This part stands a welding clamp's upright rail in a table hole and keeps it there under load. Heights are from the table's top.

- Table: 25 mm plate, 28 mm hole with its edges broken by at least 0.5 mm. The part drops in by hand, may turn, and must not fall through. It may reach 35 mm down at most.
- Rail: vertical and central, 28 × 11 mm with 3 mm corner radii. Its lowest 7.5 mm is 18 mm wide, then widens on a 25 mm radius each side. Its end sits 17 mm below the table's top.
- A 6 × 40 mm grooved pin crosses the rail's broad faces 5 mm above the table.
- The clamp's arm comes down to about 20 mm above the table, so stay below 15 mm.

Load: 5,000 N upward with a moment of 770 Nm across the rail's width. Dry, with spatter and dust. 8,000 a year.

The rail is as wide as the hole, so the moment has to enter through a narrowed end. I turn plug and collar together from 42CrMo4 bar bought already tempered, then mill the pocket and grind the plug. Hardening after milling could warp the pocket by as much as its press fits.

The plug is 27.9 mm for easy entry and 31 mm long, so it passes right through the plate and can bear on both ends of the hole. The collar, 40 × 10 mm, rests on the table and surrounds the rail's full width with about 5.8 mm of wall at the corners.

The pocket grips the full section over about 4 mm at its top with 0.08 mm interference. It then narrows to a seat with 0.04 mm interference on the 18 mm end. Just below the collar, the plug's wall is down to 2.6 mm, which makes it the most stressed place and the reason for tempered alloy steel. The pocket is 29 mm deep, 2 mm deeper than the rail goes, so the pin holes can be lined up. The last 12 mm of the plug stay solid.

The model, in build123d:

```python
"""Foot, upright. Z = 0 is the plug's lower end; the table's top is at Z = PLUG_L."""

from build123d import *

PLUG_D, PLUG_L = 27.9, 31  # for the table's 28 mm hole
PLUG_CHAMFER, PLUG_LEAD, PLUG_ROOT_R = 1.2, 2, 0.5
COLLAR_D, COLLAR_H = 40, 10
FOOT_H = PLUG_L + COLLAR_H
EDGE = 0.5
PIN_D = 6
PIN_Z, PIN_MOUTH = PLUG_L + COLLAR_H / 2, 6.8
RAIL_W = 28
RAIL_T = 11
RAIL_R = 3
TENON_W = 18
SOCKET_W, SEAT_W, POCKET_T = RAIL_W - 0.08, TENON_W - 0.04, RAIL_T - 0.02  # press fits
POCKET = [(0, SOCKET_W), (5, SOCKET_W), (10, 22), (21, SEAT_W), (29, SEAT_W)]  # depth, width
POCKET_LEAD, POCKET_FLOOR_R = 0.3, 2


def foot_pocket():
    def section(depth, width, wider=0):
        return Pos(Z=FOOT_H - depth) * RectangleRounded(width + 2 * wider, POCKET_T + 2 * wider, RAIL_R + wider)

    sections = [section(0, SOCKET_W, POCKET_LEAD), section(POCKET_LEAD, SOCKET_W), *[section(*row) for row in POCKET[1:]]]
    with BuildPart() as pocket:
        loft(sections, ruled=True)
        fillet(pocket.edges().group_by(Axis.Z)[0], POCKET_FLOOR_R)
    return pocket.part


def foot_outline():
    with BuildSketch() as half:
        Polygon((0, 0), (PLUG_D / 2 - PLUG_CHAMFER, 0), (PLUG_D / 2, PLUG_LEAD), (PLUG_D / 2, PLUG_L),
                (COLLAR_D / 2, PLUG_L), (COLLAR_D / 2, FOOT_H), (0, FOOT_H), align=None)
        chamfer(half.vertices().group_by(Axis.X)[-1], EDGE)
        fillet(half.vertices().sort_by_distance((PLUG_D / 2, PLUG_L))[0], PLUG_ROOT_R)
    return half.sketch


outline, pocket = foot_outline(), foot_pocket()
with BuildPart() as foot:
    revolve(Plane.XZ * outline)
    add(pocket, mode=Mode.SUBTRACT)
    with PolarLocations(COLLAR_D / 2, 2, start_angle=90), Locations(Location((0, 0, PIN_Z), (0, 90, 0))):
        CounterSinkHole(PIN_D / 2, PIN_MOUTH / 2, COLLAR_D / 2, 90)

result = foot.part
```
